On each side of a robot, a swinging arm carries a drive wheel. This frame holds the arm's pivot and its damper. Datum: the robot's centre at floor level, x outward, y to the rear.

- It stands between the bottom plate (top z = 37) and the deck (underside z = 181). Both have 6.6 mm holes at x = 115, y = ±41.
- Three pins seat on an outward face at x = 94: the pivot (y = -60, z = 78, spigot 12, collar 30), the damper (y = 40, z = 150, spigot 12, collar 20) and a stop with an M8 stud (y = 0, z = 101).
- Loads act 22 mm outside that face: 350 N up at the pivot, and 400 N along y at the damper, with the same force the other way at the pivot.
- The wheel's axle ends at x = 97, y = 0, z = 70 and moves 8 mm up and down. Its leads pass inward.
- The axle comes in from below through an opening in the bottom plate, and so does its clamp, which is 48 long in y and begins at x = 98.5.
- The other side is a mirror image.
- 4,000 a year, both sides together.

One bent channel joins both plates and offers the flat face that the pins need. It is 5 mm S235, laser-cut, with two bends, and zinc plated. Its web is 110 mm wide, and the 37 mm flanges are tapped M6 for the plates' screws.

The pivot lies 60 mm from the middle, beyond the web's edge at 55, so an ear reaches out to 78 at that height only. An arch 54 wide and 51 high lets the axle's leads through and leaves room for their movement. It also cuts through the lower flange, so the axle and its clamp can come in from below.

Pivot and damper holes are repeated at both ends. Turned by 180 degrees, the same piece then serves the other side, so there is one part number instead of two.

The damper's pull gives 400 N × 22 mm = 8.8 N·m. If only 40 mm of the web's height took it, less the 12.2 mm hole, the stress would be 76 MPa, a third of yield.

CAD program (build123d, mm):

```python
"""Side frame. A channel between bottom plate and deck. It has an ear for the pivot and a hole for the damper at both ends, so one piece serves both sides.

The origin is on the bottom plate's top, at the web's inner face: x = 89, y = 0, z = 37 from the robot's datum."""

from build123d import *

FLOOR_Z = 29
PLATE_T = 8
DECK_Z = 181
PLATE_TOP = FLOOR_Z + PLATE_T
PIVOT_Y = -60
PIVOT_Z = 78
COLLAR_D = 30
SPIGOT_D = 12
STOP_Z = 101
DAMPER_Z = 150
ANCHOR_Y = 40
SIDE_T, SIDE_W, SIDE_FLANGE, SIDE_EAR, ARCH_W, ARCH_H = 5, 110, 37, 18, 54, 51
SIDE_HOLES = [(26, 41), (26, -41)]
CLEAR = {3: 3.4, 4: 4.5, 5: 5.5, 6: 6.6, 8: 8.4, 12: 13}  # ISO 273 medium; fine from M8


def holes(points, d, depth, plane=Plane.XY, mode=Mode.SUBTRACT):
    """Round holes from a plane along its normal."""
    with BuildSketch(plane) as circles:
        with Locations(*points):
            Circle(d / 2)
    extrude(circles.sketch, depth, dir=plane.z_dir, mode=mode)


def outline(points, plane=Plane.XY):
    with BuildSketch(plane) as shape:
        with BuildLine():
            Polyline(*points, close=True)
        make_face()
    return shape.sketch


def rounded(width, height, radius, plane, at=(0, 0)):
    with BuildSketch(plane) as shape:
        with Locations(at):
            RectangleRounded(width, height, radius)
    return shape.sketch


def folded(path, thickness, width):
    """A strip bent at a radius of one thickness; path is its right-hand face, as (x, z) corners."""
    points = [Vector(*point) for point in path]
    left = [(b - a).normalized().rotate(Axis.Z, 90) for a, b in zip(points, points[1:])]
    other = [p + (m + n) * (thickness / (1 + m.dot(n))) for p, m, n in zip(points, left[:1] + left, left + left[-1:])]
    with BuildSketch(Plane.XZ) as section:
        add(outline(points + other[::-1]))
        for k in range(1, len(points) - 1):
            up = left[k - 1].cross(left[k]).Z > 0
            for corner, outside in ((points[k], up), (other[k], not up)):
                fillet(section.vertices().sort_by_distance(corner)[0], thickness * (1 + outside))
    extrude(section.sketch, width / 2, both=True)


POST_L = DECK_Z - PLATE_TOP
SIDE_PATH = [(SIDE_FLANGE, POST_L), (0, POST_L), (0, 0), (SIDE_FLANGE, 0)]

pivot, tip = PIVOT_Z - PLATE_TOP, SIDE_EAR - PIVOT_Y
ear = [(SIDE_W / 2, pivot - 1.5 * SIDE_EAR), (tip, pivot - COLLAR_D / 2), (tip, pivot + COLLAR_D / 2), (SIDE_W / 2, pivot + 1.5 * SIDE_EAR)]
with BuildPart() as frame:
    folded(SIDE_PATH, SIDE_T, SIDE_W)
    extrude(outline(ear + [(-y, z) for y, z in reversed(ear)], Plane.YZ), SIDE_T, dir=(1, 0, 0))
    extrude(rounded(ARCH_W, 2 * ARCH_H, 15, Plane.YZ), SIDE_FLANGE, mode=Mode.SUBTRACT)  # for the axle's clamp and leads
    holes([(side * y, z) for y, z in ((PIVOT_Y, pivot), (ANCHOR_Y, DAMPER_Z - PLATE_TOP)) for side in (1, -1)], SPIGOT_D + 0.2, SIDE_T, Plane.YZ)
    holes([(0, STOP_Z - PLATE_TOP)], CLEAR[8], SIDE_T, Plane.YZ)
    holes(SIDE_HOLES, 6, POST_L)

result = frame.part
```
